Cover for a teaching quadcopter's electronics; it also carries the sensors. 300 a year. Datum: rim centre on the base plate, nose -y, mm.
- Base plate: 185 x 162, 199 across corners, plus a round lobe, radius 12.5 and 6.5 proud, in the middle of the front, rear and both sides; M3 from below at (0, ±83.4), ±(88.5, 26); 3.6 locating holes at (-6.5, ±81).
- Contents 89 high; a radio hangs 7 below the roof.
- Arms, 20 x 30, leave at 45°, tops 39 up.
- Blade tips pass 107 from centre, 87 up.
- Front: bracket, M3 at x ±38, z 21, driven from inside; flat cable at x -40, z 88.
- Rear (x, z): battery plug 10.4 x 21.4 at (21, 17.5); USB (14, 54.5); memory card (-56, 65).
- Roof, M2.5: (±23, 0), (-63, -13.5), (-63, 49.5), (57.5, ±26), (31.5, ±26); 15 grommet (32, 44).
- Receiver lead: +x wall, y -27, z 17.
- Lifts off quickly; lets heat out.

Contents and radio need 96 mm, so the shell is 99 mm high with a 1.5 mm roof. With openings on several sides and 300 a year, it is printed in ASA, roof down, with 1.6 mm walls.

Above 65 mm the walls step in by 4 mm, which leaves 11 mm to the blade tips. Vents are hexagons and the rear ports have sloping flanks, so neither needs support.

Corner notches, 24 x 41 mm, are open at the rim, so the shell drops over fitted arms. The receiver's lead lies in a similar open notch and need not be unthreaded.

Ribs on the four walls stand 6.5 mm proud; the front and rear ones hold two of the four screw bosses. All four rim screws enter heat-set inserts, and two tapered pins find the plate first. Two hexagonal holes in the rear wall, 9 mm across corners, let a straight driver reach the bracket's screws across the empty shell.

CAD program (CadQuery, mm):

```python
"""Shell."""

import math
import cadquery as cq


def sin(angle):
    return math.sin(math.radians(angle))


def cos(angle):
    return math.cos(math.radians(angle))


def tan(angle):
    return math.tan(math.radians(angle))


SIDES = (-1, 1)
CLEAR = {2: 2.2, 2.5: 2.7, 3: 3.2}  # screw: clearance hole, ISO 273 fine
PRINT_CLEAR = 3.6  # ISO 273 coarse, for the M3 screws that go into a printed piece's inserts
INSERT_D = 4
INSERT_HOLE_L = 6
ARM_ANGLES = (225, 315, 45, 135)  # front right, front left, rear left, rear right
BODY_W, BODY_L, BODY_D = 185, 162, 199  # over the side, the front and rear, and the corner walls
PLATE_T, UPPER_T, BELLY_Z = 2, 1.2, 245
FLOOR_Z = BELLY_Z + PLATE_T
CLAMP_LIMITER_L = 44
CLAMP_SQUEEZE = 0.3
CLAMP_H = (CLAMP_LIMITER_L + CLAMP_SQUEEZE) / 2
UPPER_Z = FLOOR_Z + 2 * CLAMP_H
UPPER_TOP = UPPER_Z + UPPER_T
TUBE_R = 8
SHELL_H, SHELL_WALL, SHELL_ROOF, SHELL_STEP, STEP_Z0, STEP_Z1 = 99, 1.6, 1.5, 4, 65, 79
RIB_PROUD, RIB_R0, RIB_R1, RIB_BLEND, RIB_BOSS_H, RIB_SCREW_OUT, CORNER_BLEND = 6.5, 12.5, 10, 4, 8, 2.4, 2
RIBS = [(0, BODY_W / 2), (90, BODY_L / 2), (180, BODY_W / 2), (270, BODY_L / 2)]  # direction, and the wall's distance
SIDE_SCREW, SIDE_BOSS = (88.5, 26), 4  # the side screws stand clear of the landing legs, which are bolted under the base plate
SIDE_SCREWS = [(s * SIDE_SCREW[0], s * SIDE_SCREW[1]) for s in SIDES]
SHELL_SCREWS = [(0, s * (BODY_L / 2 + RIB_SCREW_OUT)) for s in SIDES] + SIDE_SCREWS
PILOT_D = 3
PILOT_H = 1.8
PILOTS = [(-6.5, s * BODY_L / 2) for s in SIDES]
PORT_W, PORT_BELOW, PORT_ABOVE, PORT_SILL, PORT_FLANK = 32, 20, 14, 6, 60  # service ports in the rear wall, each about what it reaches; the flanks print without support
DRIVER_HOLE, RECEIVER_NOTCH_W = 9, 4
ARM_NOTCH_W, ARM_NOTCH_H = 24, 41
WINDOW_D, WINDOW_X, WINDOW_Z = 10.5, (24.5, 46.5), (57, 88.5)
RIBBON_SLOT = 9
RIBBON_DIP = 3
SPARE_HOLES = [(s * 13, -66) for s in SIDES]
LIDAR_HOLE = (32, 44)
LIDAR_EAR_X = 23
CAMERA_Z = 268
BRACKET_SCREW_X = 38
ADAPTER_AT = (44.5, 0)
ADAPTER_HOLES = [(13, 26), (-13, -26), (13, -26), (-13, 26)]
RADIO_AT, RADIO_PITCH = (-63, 18), 63
RECEIVER_Y = -27
RECEIVER_Z = 264
SPACER_H = 4
MODULE_AT = (21, 66)
XT90_W = 10.4
XT90_H = 21.4
XT90_Z = 17.5
PAD_T = 3
CARRIER_H = 12
CARRIER_USB_X = 14
CARRIER_Z = UPPER_TOP + PAD_T
DECK_AT = (-56, 5)
DECK_RISE = 14
DECK_Z = UPPER_TOP + DECK_RISE
CARD_T = 1
COMPUTER_Z = DECK_Z + PLATE_T + SPACER_H
GROMMET_HOLE = 15


def turned(points, angle):
    """Points in the plane, turned about the origin."""
    return [(x * cos(angle) - y * sin(angle), x * sin(angle) + y * cos(angle)) for x, y in points]


def moved(points, by):
    return [(x + by[0], y + by[1]) for x, y in points]


def mirrored(points):
    """A whole outline from its half at +y."""
    return [(x, -y) for x, y in points] + points[::-1]


def outline(points):
    return cq.Sketch().polygon(points + points[:1])


def disc(radius, x, z):
    return cq.Sketch().circle(radius).moved(cq.Location((x, 0, z)))


def lofted(sketches):
    return cq.Workplane("XY").placeSketch(*sketches).loft(ruled=True)


def octagon(inset):
    """The body's plan, inset from the shell's foot."""
    x, y, d = BODY_W / 2 - inset, BODY_L / 2 - inset, (BODY_D / 2 - inset) * math.sqrt(2)
    return mirrored([(-x, d - x), (y - d, y), (d - y, y), (x, d - x)])


def body_plan(inset, rib_r, z=0):
    """The body's plan with its four ribs, which blend into the walls."""
    return (
        outline(octagon(inset))
        .vertices()
        .fillet(CORNER_BLEND)
        .reset()
        .push([turned([(wall - inset + RIB_PROUD - rib_r, 0)], angle)[0] for angle, wall in RIBS])
        .circle(rib_r)
        .reset()
        .clean()
        .vertices()
        .filter(lambda v: 1 < min(abs(v.X), abs(v.Y)) < rib_r)
        .fillet(RIB_BLEND)
        .reset()
        .moved(cq.Location((0, 0, z)))
    )


SHELL_LEVELS = ((0, 0, RIB_R0), (STEP_Z0, 0, RIB_R0), (STEP_Z1, SHELL_STEP, RIB_R1), (SHELL_H, SHELL_STEP, RIB_R1))  # height, inset, rib radius
LIDAR_SCREWS = [(s * LIDAR_EAR_X, 0) for s in SIDES]
RADIO_SCREWS = moved([(0, s * RADIO_PITCH / 2) for s in SIDES], RADIO_AT)
PORTS = [(CARRIER_USB_X, CARRIER_Z + CARRIER_H / 2 - FLOOR_Z), (DECK_AT[0], COMPUTER_Z - CARD_T / 2 - FLOOR_Z)]  # the controller's USB socket, and the computer's card
BRACKET_SCREWS = [(s * BRACKET_SCREW_X, CAMERA_Z - FLOOR_Z) for s in SIDES]


def wall_boss(inside, out, height, y, half):
    """A boss inside the shell's wall at +x, with a ramp that prints without support"""
    return (
        cq.Workplane("XZ", origin=(0, y, 0))
        .polyline([(inside, 0), (out, 0), (out, height + out - inside), (inside, height)])
        .close()
        .extrude(half, both=True)
    )


def rib_hollow(distance, boss):
    """The room inside a rib on the wall at +x."""
    rows = [(min(z, SHELL_H - SHELL_ROOF), distance - inset + RIB_PROUD - r, r - SHELL_WALL) for z, inset, r in SHELL_LEVELS]
    hollow = cq.Workplane("XY")
    for (z0, x0, r0), (z1, x1, r1) in zip(rows, rows[1:]):
        part = lofted([disc(r0, x0, z0), disc(r1, x1, z1)])
        hollow = hollow.union(part) if hollow.solids().size() else part
    if boss:
        hollow = hollow.cut(wall_boss(distance - SHELL_WALL - 1, distance + RIB_PROUD, RIB_BOSS_H, 0, RIB_R0))
    return hollow


shell = lofted([body_plan(inset, rib_r, z) for z, inset, rib_r in SHELL_LEVELS])
shell = shell.cut(
    lofted([
        outline(octagon(inset + SHELL_WALL)).moved(cq.Location((0, 0, min(z, SHELL_H - SHELL_ROOF))))
        for z, inset, _ in SHELL_LEVELS
    ])
)
for a, wall in RIBS:
    shell = shell.cut(rib_hollow(wall, a % 180 == 90).rotate((0, 0, 0), (0, 0, 1), a))
side_boss = wall_boss(SIDE_SCREW[0] - SIDE_BOSS, BODY_W / 2 - 1, RIB_BOSS_H, SIDE_SCREW[1], SIDE_BOSS)
for a in (0, 180):
    shell = shell.union(side_boss.rotate((0, 0, 0), (0, 0, 1), a))
shell = shell.cut(cq.Workplane("XY").pushPoints(SHELL_SCREWS).circle(INSERT_D / 2).extrude(INSERT_HOLE_L))
for x, y in PILOTS:
    pilot = cq.Solid.makeCone(PILOT_D / 2 - 0.3, PILOT_D / 2, PILOT_H, pnt=cq.Vector(x, y, -PILOT_H))
    shell = shell.union(cq.Workplane(obj=pilot))

arm_notch = (
    cq.Workplane("YZ")
    .workplane(offset=BODY_D / 2 - 5)
    .rect(ARM_NOTCH_W, 2 * ARM_NOTCH_H)
    .extrude(10)
    .edges("|X")
    .fillet(TUBE_R + 1)
)
for a in ARM_ANGLES:
    shell = shell.cut(arm_notch.rotate((0, 0, 0), (0, 0, 1), a))

for way, rows in ((-1, WINDOW_Z), (1, WINDOW_Z[1:])):  # vents: two rows in front, one above the rear wall's ports
    shell = shell.cut(
        cq.Workplane("XZ")
        .pushPoints([(s * x, z) for s in SIDES for x in WINDOW_X for z in rows])
        .polygon(6, WINDOW_D)
        .extrude(-way * BODY_L)
    )

front = cq.Workplane("XZ", origin=(0, -BODY_L / 4, 0))
left, right, flat = -WINDOW_D / 4, RIBBON_SLOT + WINDOW_D / 4, WINDOW_D / 2 * cos(30)
ribbon_slot = [
    (left, -flat),
    (left + RIBBON_DIP, -flat - RIBBON_DIP),
    (right - RIBBON_DIP, -flat - RIBBON_DIP),
    (right, -flat),
    (right - left, 0),
    (right, flat),
    (left, flat),
]
shell = shell.cut(front.polyline(moved(ribbon_slot, (-WINDOW_X[1], WINDOW_Z[1]))).close().extrude(BODY_L))
shell = shell.cut(front.pushPoints(BRACKET_SCREWS).circle(PRINT_CLEAR / 2).extrude(BODY_L))

rear = cq.Workplane("XZ", origin=(0, BODY_L / 4, 0))
shell = shell.cut(  # the battery plug's way in
    rear.pushPoints([(MODULE_AT[0], XT90_Z)])
    .rect(XT90_W + 2, XT90_H + 2)
    .extrude(-BODY_L)
    .edges("|Y")
    .fillet(1)
)
knee = (PORT_W - PORT_SILL) / 2 * tan(PORT_FLANK) - PORT_BELOW
port = [(x, z) for z, x in mirrored([(-PORT_BELOW, PORT_SILL / 2), (knee, PORT_W / 2), (PORT_ABOVE, PORT_W / 2)])]
for at in PORTS:
    shell = shell.cut(rear.polyline(moved(port, at)).close().extrude(-BODY_L))
# a straight driver's way to the bracket's screws
shell = shell.cut(rear.pushPoints(BRACKET_SCREWS).polygon(6, DRIVER_HOLE).extrude(-BODY_L))

shell = shell.cut(  # open to the rim, so that the shell lifts off the receiver's lead
    cq.Workplane("XY", origin=(BODY_W / 2, RECEIVER_Y, 0))
    .rect(8, RECEIVER_NOTCH_W)
    .extrude(RECEIVER_Z - FLOOR_Z + RECEIVER_NOTCH_W / 2)
)

shell = shell.cut(
    cq.Workplane("XY", origin=(0, 0, SHELL_H))
    .pushPoints(LIDAR_SCREWS + RADIO_SCREWS + moved(ADAPTER_HOLES, ADAPTER_AT))
    .circle(CLEAR[2.5] / 2)
    .pushPoints(SPARE_HOLES)
    .circle(CLEAR[2] / 2)
    .pushPoints([LIDAR_HOLE])
    .circle(GROMMET_HOLE / 2)
    .extrude(-SHELL_ROOF)
)

result = shell
```
